Two limit switches of a bench press must hang under its base plate, beside a rod whose 16 mm dog presses their rollers. This part holds them. Datum: z = 0 at the plate's underside, x = 0 on the line of the switch screws, y = 0 through the rod's axis, which stands at x = 22.4.
- Base plate: two M4 threads at x = ±6, y = 16.2, reached from below.
- Switches: 6.4 thick, rear faces at y = 3.2, each held by two M2 screws. The screws are at z = -39.75 and -49.25, and at z = -62.75 and -72.25.
- The rollers are pushed in the -x direction.
- Both switches must be adjustable together by at least 1 mm either way in x, to set how far the dog presses them.
- A gear case fills the space beyond x = 13.4, down to z = -30.
- Dry argon, inside a cabinet; 300 pieces a year.

A single bend does this job: a 20 mm foot under the base plate and an 80 mm leg hanging behind the switches. The leg lies in the plane in which the rollers are pushed, so the force meets its 24 mm width and not its 2 mm thickness.

The width is held to 24 by the gear case, which leaves 1.4 mm beside the leg. The foot has two slots of 6.5 x 4.5 along x. An M4 screw can move 1.25 mm either way in them, so both switches are set together and the leg still misses the case.

The M2 holes are tapped straight into the sheet. Two millimetres gives five threads, enough for such light switches, and saves handling tiny nuts behind the leg.

Laser-cut and bent DC01 needs no tooling at 300 a year. The outline and slots come from one cut, and zinc plating protects the edges.

CAD program (build123d, mm):

```python
"""Switch bracket. Here y = 0 is the leg's face against the switches, which is y = 3.2 in the brief; x and z are as in the brief."""

from build123d import *

CLEARANCE = {2: 2.4, 3: 3.4, 4: 4.5, 5: 5.5, 6: 6.6, 8: 9}
FOOT_H = 12
CABINET_H = 150
SHEET = 2
BASE_Z = FOOT_H + CABINET_H
RING_PROUD = 5
DIE_GAP = 24
STROKE = DIE_GAP + RING_PROUD
SWITCH_PITCH = 9.5
ROLLER_X = 7
DOG_LAND = 6
DOG_Z = 90
TOP_OVERTRAVEL = 2.5  # of the dog's land: the top switch trips 1 past the closed dies, so only when they are out
HOME_SWITCH_Z, TOP_SWITCH_Z = DOG_Z - 2.5 + ROLLER_X, DOG_Z + DOG_LAND / 2 + STROKE + TOP_OVERTRAVEL - ROLLER_X
SWITCH_SCREW_ZS = [z + s * SWITCH_PITCH / 2 for z in (HOME_SWITCH_Z, TOP_SWITCH_Z) for s in (-1, 1)]
BRACKET_W, BRACKET_L, BRACKET_FOOT, BRACKET_HOLES = 24, 80, 20, [(-6, 13), (6, 13)]
BRACKET_SLOT = (CLEARANCE[4] + 2, CLEARANCE[4])  # sets how far the dog presses the levers


def angle_section(leg_x, leg_y, thick):
    """A bent angle with its heel at the origin; the inner radius is one thickness."""
    with BuildSketch() as section:
        Polygon((0, 0), (leg_x, 0), (leg_x, thick), (thick, thick), (thick, leg_y), (0, leg_y), align=None)
        fillet(section.vertices().sort_by_distance((thick, thick))[0], thick)
        fillet(section.vertices().sort_by_distance((0, 0))[0], 2 * thick)
    return section.sketch


with BuildPart() as bracket:
    extrude(Plane(origin=(0, 0, 0), x_dir=(0, 1, 0), z_dir=(-1, 0, 0)) * angle_section(BRACKET_FOOT, BRACKET_L, SHEET), BRACKET_W / 2, both=True)
    with BuildSketch():
        with Locations(*BRACKET_HOLES):
            SlotOverall(*BRACKET_SLOT)
    extrude(amount=-SHEET, mode=Mode.SUBTRACT)
    with Locations(Plane.XZ), Locations(*[(0, z - BASE_Z) for z in SWITCH_SCREW_ZS]):
        Hole(2 / 2)

result = bracket.part
```
